A drone's plastic hopper stands on four load cells, and this part sits between hopper and cell at each corner.

Datum: the cell's stud axis; x fore and aft, y across.
- The stud is 10 mm across, with a bearing shoulder, 18 mm across, 8 mm below the hopper's underside.
- The hopper has two M4 rivet nuts, 12 mm fore and aft of the stud and 2.5 mm toward the hopper's middle. Their heads are 6.9 mm across and stand 0.5 mm proud.
- The studs stand 228 mm to each side of the middle of the four and 107 mm fore and aft of it.
- The hopper grows or shrinks by 1.6 mm at each stud; this must not load the cells sideways. Still, the four together must locate it.
- A shoulder screw, 5 mm across and 10 mm long, enters the stud level from outboard, 4 mm above its shoulder. It must stop the hopper lifting without carrying its weight.
- Worst load: 360 N, on a rear stud in a 2 g landing.
- One part for all four corners, 800 a year.

Heat moves each stud's seat along the line to the middle of the four studs, so a slot along that line lets it slide. Four slots pointing to one centre leave the hopper nowhere to shift. The line lies 25.1° off the cross direction. The slot is 10.4 mm wide and gives 2 mm each way, against 1.6 needed.

The part is a plate, 38 x 24 x 8 mm, laser cut from 6061-T6; it fills the height between stud and hopper. The 360 N of a hard landing is little for aluminium.

Corners come in two hands. I countersink the M4 holes on both faces, so the same plate turned over makes the other hand. The upper countersinks then take the rivet nuts' heads.

A slot of 7.4 x 5.4 mm, milled into the edge at mid-thickness, surrounds the 5 mm shoulder screw. It has 0.2 mm of play up and down, so the weight rests on the stud's shoulder and the screw acts only in lift.

The part in CadQuery (millimetres):

```python
"""Hopper foot. Screwed under the hopper's shoulder, either face up, so that its slot points to the middle of the four. The slots together locate the hopper, and let it grow and shrink
on the load cells' studs: 1.6 mm at each for 35 K. A shoulder screw, tight in the stud and free in the foot, keeps it from lifting."""

import math
import cadquery as cq

FRAME_HALF = 243
MEMBER_W = 30
MEMBER_AT = FRAME_HALF - MEMBER_W / 2
CELLS_Y, FOOT_L, FOOT_T, FOOT_HALF, FOOT_SCREW = (-94, 120), 38, 8, 12, (12, 2.5)
FOOT_SLIDE = 2
LOCK_SLOT = (7.4, 5.4)
FOOT_SLANT = math.degrees(math.atan2((CELLS_Y[1] - CELLS_Y[0]) / 2, MEMBER_AT))
CELL_STUD = 10
CLEAR = {3: 3.4, 4: 4.5, 5: 5.5, 6: 6.6, 8: 9}

FOOT_HOLES = [(s * FOOT_SCREW[0], FOOT_SCREW[1]) for s in (1, -1)]
FOOT_SINK = 9.2


def foot_blank():
    return (
        cq.Workplane("XY")
        .box(FOOT_L, 2 * FOOT_HALF, FOOT_T, centered=(True, True, False))
        .edges("|Z").fillet(3)
        .faces(">Z").workplane(origin=(0, 0, 0))
        .slot2D(2 * FOOT_SLIDE + CELL_STUD + 0.4, CELL_STUD + 0.4, 90 - FOOT_SLANT)
        .cutThruAll()
        .faces(">Z").workplane(origin=(0, 0, 0))
        .pushPoints(FOOT_HOLES)
        .hole(CLEAR[4])
        # countersunk on both faces
        .edges("%CIRCLE").edges(cq.selectors.RadiusNthSelector(0))
        .chamfer((FOOT_SINK - CLEAR[4]) / 2)
    )


lock_slot = cq.Workplane("XZ").center(0, FOOT_T / 2).slot2D(*LOCK_SLOT).extrude(FOOT_HALF)
foot = foot_blank().cut(lock_slot)

result = foot
```
